Below the bulb's socket a lamp wears a star-shaped ornament, one on each of 100 lamps a year. It is trapped on an M10 pipe between a flat support, 32 mm across, and the floor of a sleeve 36 mm across, and must conduct, because it lies in the earth path between sleeve and support. With the pipe as origin, an M3 earth screw goes through at radius 12.5 and 45°. A coil of wire, 22.2 mm across, rises past it with its axis at (-34.5, 13). The star should spread well beyond the sleeve and catch the light from above. It bears only its clamp.

The coil comes within 25.8 mm of the pipe's axis, so a plain round disc would have to stop there. A star can spread further if the coil stands in one of its valleys.

Eight points give a valley at 157.5°, close to the coil's direction of 159°. The points reach almost 32 mm from the axis and still pass the coil by about 1.3 mm. The valleys go in to 16 mm, under the sleeve's edge, so only separate points show.

I laser cut it from 0.8 mm brass C260 sheet, with a 10.5 mm centre hole and a 3.4 mm hole for the earth screw. Each point is 9 mm wide at its root and ends in a blunt tip 1.6 mm wide, kinder to fingers than a sharp one.

The points are bent up by 12° to catch the light. The bend starts 19 mm out, 1 mm beyond the sleeve, so the clamped middle stays flat. Its inner radius is 1.6 mm, twice the sheet.

The model, in FreeCAD:

```python
"""Star disc."""

import math
import FreeCAD as App
import Part
from FreeCAD import Vector

PIPE_CLEAR = 10.5
EARTH_R = 12.5
EARTH_ANGLE = 45
PAN_CLEAR = 3.4
STAR_R, STAR_VALLEY, STAR_T, STAR_POINTS, STAR_W, STAR_TIP = 32, 16, 0.8, 8, 9, 0.8
STAR_FOLD, STAR_BEND_R, STAR_LIFT, STAR_K = 19, 1.6, 12, 0.43  # each point is bent up: the bend's start, inner radius, angle and K-factor


def polar(r, angle):
    return r * math.cos(math.radians(angle)), r * math.sin(math.radians(angle))


EARTH_AT = polar(EARTH_R, EARTH_ANGLE)


def around(corners, count):
    """The corners of one point's base, repeated round Z."""
    turns = [polar(1, 360 * k / count) for k in range(count)]
    return [(x * c - y * s, x * s + y * c) for c, s in turns for x, y in corners]


def plate(corners):
    """A flat plate of the star's thickness, standing on Z = 0."""
    points = [Vector(x, y, 0) for x, y in corners]
    return Part.Face(Part.makePolygon(points + points[:1])).extrude(Vector(0, 0, STAR_T))


STAR_STEP = 360 / STAR_POINTS
STAR_ALLOWANCE = math.radians(STAR_LIFT) * (STAR_BEND_R + STAR_K * STAR_T)
STAR_POINT = [(STAR_FOLD + STAR_ALLOWANCE, -STAR_W / 2), (STAR_FOLD + 3, -STAR_W / 2), (STAR_R, -STAR_TIP),
              (STAR_R, STAR_TIP), (STAR_FOLD + 3, STAR_W / 2), (STAR_FOLD + STAR_ALLOWANCE, STAR_W / 2)]  # in the flat
STAR_BASE = [polar(STAR_VALLEY, -STAR_STEP / 2), (STAR_FOLD - 1, -STAR_W / 2), (STAR_FOLD, -STAR_W / 2), (STAR_FOLD, STAR_W / 2), (STAR_FOLD - 1, STAR_W / 2)]

fold = (Vector(STAR_FOLD, 0, STAR_T + STAR_BEND_R), Vector(0, -1, 0))
point = plate(STAR_POINT)
point.translate(Vector(-STAR_ALLOWANCE, 0, 0))
point.rotate(*fold, STAR_LIFT)

section = Part.Face(Part.makePolygon([
    Vector(STAR_FOLD, -STAR_W / 2, 0),
    Vector(STAR_FOLD, STAR_W / 2, 0),
    Vector(STAR_FOLD, STAR_W / 2, STAR_T),
    Vector(STAR_FOLD, -STAR_W / 2, STAR_T),
    Vector(STAR_FOLD, -STAR_W / 2, 0),
]))
bend = section.revolve(*fold, STAR_LIFT).fuse(point)

star = plate(around(STAR_BASE, STAR_POINTS))
star = star.cut(Part.makeCylinder(PIPE_CLEAR / 2, STAR_T + 2, Vector(0, 0, -1)))
star = star.cut(Part.makeCylinder(PAN_CLEAR / 2, STAR_T + 2, Vector(*EARTH_AT, -1)))
for k in range(STAR_POINTS):
    turned = bend.copy()
    turned.rotate(Vector(0, 0, 0), Vector(0, 0, 1), k * STAR_STEP)
    star = star.fuse(turned)

result = star.removeSplitter()
Part.show(result)
```
